Keep fingers out of an engine's cooling fan without choking it. The guard goes on the engine side of the fan shroud. Make it from two identical pieces, 120 a year, because the fan's shaft and belt are already in place when it is fitted.

Measured from the fan's axis: the shroud's face is 504 mm square with a 484 mm opening. It has M6 threads at 120 and 234 mm to each side, at heights of ±234 mm. The blades reach a radius of 227 mm and start 12 mm behind the face. The fan's hub, 140 mm across, starts 10 mm behind it. A 50 mm shaft runs through the middle. Engine and shaft shake up to 7 mm any way on their rubber mounts, while the shroud stays still. The belt pulley begins 14 mm in front of the face. Dust and chaff blow through in both directions.

Two flat halves can be slid in from the sides round the shaft, so the guard splits on the centreline, with 2 mm between the halves. Each is 251 × 504 mm, laser cut from 3 mm DC01 sheet and painted. Flat sheet fits easily in the 14 mm before the pulley.

The half-round cut-outs make a 74 mm eye. That leaves 12 mm round the shaft, and 5 mm when the engine has moved its full 7 mm.

The air passes through rows of slots 8 mm wide at 11 mm pitch, so about 70 % of the slotted field is open. Short bridges interrupt the rows, so no 3 mm rib runs further than 120 mm unsupported.

Four screws hold each half, all along its top and bottom edges. The inner edge is therefore free over most of its height, and its stiffness should be tried by hand. The strip along it is only 9 mm wide: alone, in 1.5 mm sheet and with both ends held fast, it would bend 11 mm under 10 N at mid-height. Even if the ribs made it three times as stiff, a light push of 30 N would lay it on the turning hub. The sheet is therefore 3 mm, which is eight times as stiff and still leaves 4 mm before the pulley when the engine has moved.

Thickness alone isn't enough: the strip would still bend 4 mm under 30 N, and the hub comes within 3 mm of the sheet when the engine moves. So the slots stop at the hub's radius of 70 mm, as no air passes in front of it anyway. That leaves 172 mm of free strip above this whole middle and 172 mm below it. With the middle taken as rigid and the ribs left out, 30 N bends the strips 30 × 172³ / (24 × 210 000 × 20.25) = 1.5 mm, where 20.25 mm⁴ is 9 × 3³ / 12.

With blades 12 mm behind the face, the slots fall short of the 20 mm that ISO 13857 asks for at this width, so the machine's side covers must be shut while the fan runs.

The part in build123d (millimetres):

```python
"""Fan guard. One half of the finger guard."""

from math import acos, ceil, sin, tan
from build123d import *

BOTH = (1, -1)
CUT = Mode.SUBTRACT
CLEAR = {3: 3.4, 4: 4.5, 5: 5.5, 6: 6.6, 8: 9, 10: 11, 12: 13.5, 16: 17.5}
FAN_R = 235
HUB_R = 70  # the sheet stays whole in front of the fan's hub, which stiffens the free inner edge
SHROUD_HALF = 252
GUARD_T, GUARD_EYE, GUARD_SCREWS = 3, 74, [(x, s * 234) for x in (120, 234) for s in BOTH]


def outline(*corners):
    """A face through corners (u, v) or (u, v, radius)."""
    points, ends, edges = [Vector(c[0], c[1]) for c in corners], [], []
    for k, (corner, p) in enumerate(zip(corners, points)):
        r = corner[2] if len(corner) > 2 else 0
        a, b = (points[k - 1] - p).normalized(), (points[(k + 1) % len(points)] - p).normalized()
        half = acos(max(-1, min(1, a.dot(b)))) / 2
        ends.append((p + a * r / tan(half), p + b * r / tan(half)))
        if r:
            edges.append(Edge.make_three_point_arc(ends[k][0], p + (a + b).normalized() * (r / sin(half) - r), ends[k][1]))
    edges += [Edge.make_line(ends[k - 1][1], ends[k][0]) for k in range(len(ends)) if (ends[k - 1][1] - ends[k][0]).length > 1e-6]
    return Face(Wire(edges))


def holes(d, points):
    with Locations(*points):
        Circle(d / 2, mode=CUT)


def screen_slots(window, width, pitch, longest):
    """Rows of slots (centre, length) that fill a window."""
    rim = [window.outer_wire() @ (k / 200) for k in range(200)]
    low, high = min(p.Y for p in rim), max(p.Y for p in rim)
    rows, slots = int((high - low - width - 4) / pitch), []
    for row in range(rows + 1):
        v = (low + high - rows * pitch) / 2 + row * pitch
        cuts = sorted(a.X + (b.X - a.X) * (v - a.Y) / (b.Y - a.Y) for a, b in zip(rim, rim[1:] + rim[:1]) if (a.Y > v) != (b.Y > v))
        for start, end in zip(cuts[::2], cuts[1::2]):
            count = ceil((end - start) / longest)
            step = (end - start) / count
            slots += [((start + (k + 0.5) * step, v), step - 4) for k in range(count) if step > 14]
    return slots


window = ((Circle(FAN_R) - Circle(HUB_R)) & Pos(8 + FAN_R) * Rectangle(2 * FAN_R, 2 * FAN_R - 20)).face()
with BuildPart() as part:
    with BuildSketch():
        add(outline((1, -SHROUD_HALF), (SHROUD_HALF, -SHROUD_HALF, 10), (SHROUD_HALF, SHROUD_HALF, 10), (1, SHROUD_HALF)))
        holes(GUARD_EYE, [(0, 0)])
        holes(CLEAR[6], GUARD_SCREWS)
        add([Pos(*centre) * Face.make_rect(length, 8) for centre, length in screen_slots(window, 8, 11, 120)], mode=CUT)
    extrude(amount=GUARD_T)

result = part.part
```
